The load deck of a small carrier is a steel sheet inside a rim of 30 mm high tube. Four cross bearers hold the sheet up, and you have the bearer: 400 a year.

Taking the bearer's middle as datum, the rim's inner faces lie at ±331 mm. Two M8 screws go down through the bearer at ±218 mm into pads on the hull, which are its only supports; each screw has a steel sleeve of 14 mm outside diameter. The bearer's underside is level with the rim's. The sheet on top is 3.5 mm high over its tread pattern and must not stand above the rim.

The deck carries 500 kg. Reckon with half of that on the middle of one bearer. Rim and sheet are welded steel, and the deck lives outdoors.

The rim leaves 26.5 mm under the sheet, so I take 25 mm square tube with a 2 mm wall, in S235 so that it welds to rim and sheet. It is sawn square to 662 mm and fits between the rim's faces.

The load case is 2.45 kN in the middle of a 436 mm span: 2450 x 436 / 4 = 267 N m. The tube's section modulus is about 1,230 mm3 with its rounded corners, which makes 217 MPa, just under the yield of 235. With the 500 kg spread evenly over all four it is about 26 MPa.

Two 14 mm holes go through both walls, 113 mm from each end, for the sleeves. They take away much of the upper and lower walls, but they lie over the supports, where this load case bends the tube least.

The part in build123d (millimetres):

```python
"""Deck bearer, along x from one end; its middle, the brief's datum, lies at x = 331."""

from math import cos, radians, sin
from build123d import *

SKIN_T = 2
CORNER_Y = 222
TUBE = 30
RIM_R = 124
DECK_Y = CORNER_Y + RIM_R - TUBE / 2  # inside the rim
BEARER = 25
DECK_SCREW_Y = 218
DECK_SLEEVE = (14, 2.5)
FORE = (1, 0, 0)
SIDES = (-1, 1)  # right, left


def polar(radius, angle):
    return Vector(radius * cos(radians(angle)), radius * sin(radians(angle)))


def box_section(width, height, wall):
    with BuildSketch() as section:
        RectangleRounded(width, height, 1.5 * wall)
        RectangleRounded(width - 2 * wall, height - 2 * wall, 0.5 * wall, mode=Mode.SUBTRACT)
    return section.sketch


def box_tube(width, height, wall, length, mitres=(0, 0)):
    """A box tube along x from 0. A mitre turns its cut about z, through the tube's axis."""
    with BuildPart() as tube:
        extrude(Plane.YZ.offset(-width) * box_section(width, height, wall), length + 2 * width, dir=FORE)
        split(bisect_by=Plane((0, 0, 0), z_dir=polar(1, -mitres[0])), keep=Keep.TOP)
        split(bisect_by=Plane((length, 0, 0), z_dir=polar(1, -mitres[1])), keep=Keep.BOTTOM)
    return tube.part


with BuildPart() as bearer:
    add(box_tube(BEARER, BEARER, SKIN_T, 2 * DECK_Y))
    with Locations(*[(DECK_Y + s * DECK_SCREW_Y, 0) for s in SIDES]):
        Hole(DECK_SLEEVE[0] / 2)

result = bearer.part
```
